A torch conduit, 32 mm across, runs through the middle of a robot's last joint. Around it turn a greased gear and a hollow reducer. This part separates the two and stays still.

Datum: the wrist centre, x along the joint's axis toward the tool.

- Seat in the aluminium wrist body: bore 43 H7, from x = 34.8 to 43.
- Rotating input sleeve: bore 44, outside 47, starting at x = 45.
- Lip seal 43 × 53 × 4, at x = 89.5 to 93.5, turning with the tool flange at up to 71 rpm. It is pushed over this part from the front.
- The flange's bore is 44 up to x = 100, then 40.
- The conduit rubs inside, so its way should be as wide as possible.
- The part must not work its way forward.
- 300 a year.

Seal and seat both ask for 43 mm outside, and the conduit wants the largest bore. A 40 mm bore matches the flange and leaves a wall of 1.5 mm. The lip seal needs a smooth track that wears slowly, so I choose C45 steel, turned from tube, ground where the seal runs and blackened.

It runs from x = 35 to 99, 1 mm short of the flange's shoulder. Past the rotating sleeve it has 0.5 mm of air all round.

The rear 8 mm is 0.06 mm larger and presses into the body. In front of it stands a 47 mm collar, 1.3 mm thick, which stops the liner at the right depth. The rotating sleeve begins 0.7 mm beyond the collar, so even a loose liner can't travel further than that.

The front end tapers to 41 mm at 20°, so the seal's lip slides up over it instead of folding back.

The model, in FreeCAD:

```python
"""Wrist liner, drawn along z, which is the brief's x; z = 0 is the wrist centre."""

import FreeCAD as App
import Part
from FreeCAD import Vector
from math import radians, tan

LIP_CONE = 20  # degrees, on the end of a shaft that enters a lip seal
CONDUIT = 40  # the way for the torch conduit
GEAR_FLOOR = 43
LINER_D = 43
LINER_BACK = 35
LINER_END = 99

edge = 0.2
tip = 41
back_d = LINER_D + 0.06
collar_d = LINER_D + 4  # its collar is captive between body and rotating sleeve
collar_top = GEAR_FLOOR + 1.3

# corners (diameter, z), with every projecting edge chamfered
outside = [
    (back_d - 2 * edge, LINER_BACK),
    (back_d, LINER_BACK + edge),
    (back_d, GEAR_FLOOR),
    (collar_d - 2 * edge, GEAR_FLOOR),
    (collar_d, GEAR_FLOOR + edge),
    (collar_d, collar_top - edge),
    (collar_d - 2 * edge, collar_top),
    (LINER_D, collar_top),
    (LINER_D, LINER_END - (LINER_D - tip) / 2 / tan(radians(LIP_CONE))),
    (tip, LINER_END),
]
bore = [
    (CONDUIT + 2 * edge, LINER_BACK),
    (CONDUIT, LINER_BACK + edge),
    (CONDUIT, LINER_END - edge),
    (CONDUIT + 2 * edge, LINER_END),
]

points = [Vector(d / 2, 0, z) for d, z in outside + bore[::-1]]
profile = Part.Face(Part.makePolygon(points + points[:1]))

result = profile.revolve(Vector(0, 0, 0), Vector(0, 0, 1), 360)
Part.show(result)
```
